We need a bulkhead for three cable sockets at the foot of each leg of a motion platform: six a machine, 30 a year, indoors.

It fixes to an aluminium box beam 80 mm wide and 40 high, whose underside is 38 mm above the floor. Measure X across from the beam's middle and Z from the floor. A sheet cover goes over two of the three beams; inside it is free from X −75.5 to 115.5 and up to Z 78. Its wall ends at X 117 and has a slot 9 mm wide, up to Z 68 with a round end, for your part to pass.

The M23 encoder socket (flange 28, nut 27 across flats) and the M12 switch socket (flange 17) belong under the cover. The M58 power socket (flange 66, nut 64 across flats) belongs outside it, with 27 mm free all round for a hand on its ring. One machine also needs one M8 earth bolt. The sockets take the tug of a 24 mm power cable.

A flat plate does all of this, so it is laser-cut from 6 mm 5052, which welds well, and welded to the beam without a bend.

The plate is a saddle 189 mm wide that fills the cover from 2 to 77 mm above the floor, with an 80.6 mm notch for the beam. An ear runs out through the cover's slot; it reaches only Z 60 there, so it passes under the slot's end.

The power hole, 58.5 mm, is at X 178, Z 60. The flange then starts at X 145, 28 mm from the cover's wall. The ear's end is R42, which leaves 12.7 mm of rim and backs the locknut's corners at R37.

The encoder hole is at X 92, Z 54 and the switch hole at X 62, Z 24, both 0.5 mm over their threads. Every plate gets the 9 mm earth hole under the beam, so that there is one drawing; five of the six stay empty.

CAD program (CadQuery, mm):

```python
"""Socket plate."""

import cadquery as cq

PLATE_T = 30  # the floor plate under the beam's end; this part's own thickness is SOCKET_T
CLEAR = {4: 4.5, 5: 5.5, 6: 6.6, 8: 9, 10: 11, 12: 13.5}
TOP_ROUND = 12
BEAM_W = 80
BEAM_H = 40
SHOE_T = 8
BEAM_Z = PLATE_T + SHOE_T  # the beam's underside, over the floor: a shoe lies between it and the floor plate
DUCT_W = 194
DUCT_T = 1.5
DUCT_GAP = 2
DUCT_SHIFT = 20
DUCT_H = BEAM_Z + BEAM_H + DUCT_T - DUCT_GAP
SOCKET_T = 6
SOCKET_EAR_R = 42
EARTH_Z = 18
SOCKET_AT = {"power": (178, 60), "encoder": (92, 54), "limit": (62, 24)}  # beside the beam's middle, and over the floor
SOCKETS = {"power": (58, 66, 30, 100), "encoder": (23, 28, 18, 45), "limit": (12, 17, 16, 35)}  # thread, flange, length of the thread and of the sealed backshell


def socket_blank():
    """A saddle under the beam, which fills the duct, with an ear beyond it; X is across the beam, and Y counts from the floor."""
    across, z = SOCKET_AT["power"]
    saddle = (
        cq.Workplane("XY", origin=(DUCT_SHIFT, DUCT_GAP, 0))
        .box(DUCT_W - 2 * DUCT_T - 2, DUCT_H - DUCT_T - 1, SOCKET_T, centered=(True, False, True))
        .edges("|Z")
        .fillet(4)
    )
    arm = (
        cq.Workplane("XY", origin=(0, DUCT_GAP, 0))
        .box(across + SOCKET_EAR_R, z - DUCT_GAP, SOCKET_T, centered=(False, False, True))
        .edges("|Z and >X and <Y")
        .fillet(TOP_ROUND)
    )
    ear = cq.Workplane("XY").center(across, z).circle(SOCKET_EAR_R).extrude(SOCKET_T / 2, both=True)
    beam = cq.Workplane("XY", origin=(0, BEAM_Z, 0)).box(
        BEAM_W + 0.6, BEAM_H, 2 * SOCKET_T, centered=(True, False, True)
    )
    return saddle.union(arm).union(ear).cut(beam)


SOCKET_HOLES = [(SOCKET_AT[kind], SOCKETS[kind][0] + 0.5) for kind in SOCKETS] + [((0, EARTH_Z), CLEAR[8])]

part = socket_blank()
for spot, d in SOCKET_HOLES:
    part = part.faces(">Z").workplane(origin=(0, 0, 0)).pushPoints([spot]).hole(d)

result = part
```
